Posts carry the ends of a sprung spindle in a paper holder. Datum, in mm: x 0 is the pocket's side wall, positive away from the pocket; z 0 is the box's front face; y 0 is mid-height.

- Seat: 0.8 sheet, flat from x 4 to 10.8, with a 4 radius into the pocket.
- Fixing: two 2.9 x 9.5 thread-forming screws from behind, at x 6.8, y ±9.5.
- Spindle: a 16 mm hub, 6 long, on an axis at z 20.5. Its end rests at x 1 under 7.6 N and turns there. A moulding scar, 2 across and 0.5 high, stands in its middle.
- For removal the hub's end draws back to x -6, then comes forward.
- A hinged cover with its edge at x -2 must be caught near the hub and pass the post elsewhere.
- Load: 100 N from any side at the tip.
- Damp, ammonia cleaner, beside chromed taps.
- 80,000 a year.

A socket, a shaped foot and screw holes in one small piece, 80,000 times a year, suit zinc die casting. Chrome plating protects it and matches the taps.

The socket is 16.5 mm across at its floor and 5 mm deep, with 2 degrees of draft. A relief in the floor, 5 mm across and 1 mm deep, keeps the hub's scar from touching. The 20 mm boss round the socket reaches x -4, so it catches the cover and still lets the withdrawn hub pass.

The post stands 31 mm out from the face, just enough to close over the boss, and tapers from a foot about 29 x 11 mm. A 5 mm heel follows the pocket's rounded mouth and lines the post up. A core from the foot, 26 mm deep, avoids a thick lump and leaves 1.5 mm behind the relief.

Pushed away from the pocket, the screws carry 100 x 31 / 3.1 = 1,000 N between them. Their pilots start at 2.7 mm and taper by 1 degree a side, so that the core pins pull out.

CAD program (FreeCAD, mm):

```python
"""Post. The foot is on z = 0, and the socket opens toward -x. Here x = 0 is the foot's middle, at x 4.25 from the pocket's side wall."""

import math

import FreeCAD as App
import Part
from FreeCAD import Vector

POCKET = 128                        # wide
MOUTH_R = 4
POST_GAP = 125
POST_FOOT, POST_TIP = (11.5, 30), (9.5, 21.5)
POST_CROWN_R, POST_EDGE_R = 30, 2
POST_LENGTH, SOCKET_OUT = 31, 20.5
HEEL = 5                            # follows the pocket's mouth, to seat the post and line it up
BOSS_D, BOSS_GAP = 20, 120          # round the sockets; they stop the hood's fall
SOCKET_D, SOCKET_DEPTH = 16.5, 5    # takes the 16 mm hub of a standard spindle
POST_SCREW_X, POST_SCREW_PITCH = 70.8, 19
PILOT_D = 2.7
PILOT_DEPTH = 10
HOLLOW, HOLLOW_X, HOLLOW_DEPTH = (12, 5), 1, 26     # cored from the foot
RELIEF_D, RELIEF_DEPTH = 5, 1       # in the socket's floor, clear of the hub's gate scar, which stands up to 0.5 proud
CORE_DRAFT, CORE_EDGE_R = 2, 0.5
POST_X = (POST_GAP + POST_FOOT[0]) / 2

X, Z = Vector(1, 0, 0), Vector(0, 0, 1)


def post_seat():
    """The flange and the pocket's mouth, as they lie under a post."""
    seat = Part.makeBox(POCKET, POCKET, POCKET, Vector(POCKET / 2 - POST_X, -POCKET / 2, -POCKET))
    return seat.makeFillet(MOUTH_R, [e for e in seat.Edges if e.BoundBox.YLength > 1])


def rectangle(size, z):
    x, y = size[0] / 2, size[1] / 2
    return Part.makePolygon([
        Vector(-x, -y, z), Vector(x, -y, z), Vector(x, y, z), Vector(-x, y, z), Vector(-x, -y, z)
    ])


def drafted(radius, length, start, direction, draft, angle=360):
    """A round core that narrows by the draft, or widens if it is negative."""
    end_radius = radius - length * math.tan(math.radians(draft))
    return Part.makeCone(radius, end_radius, length, start, direction, angle)


mouth = Vector(BOSS_GAP / 2 - POST_X, 0, SOCKET_OUT)
floor = mouth + X * SOCKET_DEPTH

# drawn toward -x, which keeps the cylinder's seam at the bottom, off the crown
crown = Part.makeCylinder(
    POST_CROWN_R, 2 * POST_FOOT[0], Vector(POST_FOOT[0], 0, POST_LENGTH - POST_CROWN_R), Vector(-1, 0, 0)
)
boss = drafted(BOSS_D / 2, SOCKET_DEPTH + 1, mouth, X, -CORE_DRAFT)
socket = drafted(SOCKET_D / 2, SOCKET_DEPTH, floor, Vector(-1, 0, 0), -CORE_DRAFT)
pilots = [
    drafted(PILOT_D / 2, PILOT_DEPTH, Vector(POST_SCREW_X - POST_X, y, 0), Z, CORE_DRAFT / 2)
    for y in (-POST_SCREW_PITCH / 2, POST_SCREW_PITCH / 2)
]

hollow_r = HOLLOW[1] / 2
hollow_top_r = hollow_r - (HOLLOW_DEPTH + 1) * math.tan(math.radians(CORE_DRAFT))
hollow_y = (HOLLOW[0] - HOLLOW[1]) / 2
hollow_end = drafted(hollow_r, HOLLOW_DEPTH + 1, Vector(HOLLOW_X, hollow_y, -1), Z, CORE_DRAFT, 180)
hollow_middle = Part.Face(Part.makePolygon([
    Vector(HOLLOW_X - hollow_r, -hollow_y, -1),
    Vector(HOLLOW_X + hollow_r, -hollow_y, -1),
    Vector(HOLLOW_X + hollow_top_r, -hollow_y, HOLLOW_DEPTH),
    Vector(HOLLOW_X - hollow_top_r, -hollow_y, HOLLOW_DEPTH),
    Vector(HOLLOW_X - hollow_r, -hollow_y, -1),
])).extrude(Vector(0, 2 * hollow_y, 0))
hollow = hollow_middle.multiFuse(
    [hollow_end, hollow_end.rotated(Vector(HOLLOW_X, 0, 0), Z, 180)]
).removeSplitter()

relief = Part.makeCone(RELIEF_D / 2, RELIEF_D / 4, RELIEF_DEPTH, floor, X)

post = Part.makeLoft([rectangle(POST_FOOT, -HEEL), rectangle(POST_TIP, POST_LENGTH + 1)], True)
post = post.common(crown)
post = post.makeFillet(POST_EDGE_R, [e for e in post.Edges if e.CenterOfMass.z > 0])
post = post.cut(post_seat()).fuse(boss).cut(socket)
for pilot in pilots:
    post = post.cut(pilot)
post = post.cut(hollow)

flats = [
    f for f in post.Faces
    if min(f.BoundBox.XLength, f.BoundBox.ZLength) < 0.01 and 1 < f.CenterOfMass.z < POST_LENGTH
]
result = post.makeFillet(CORE_EDGE_R, [e for f in flats for e in f.Edges]).cut(relief)
Part.show(result)
```
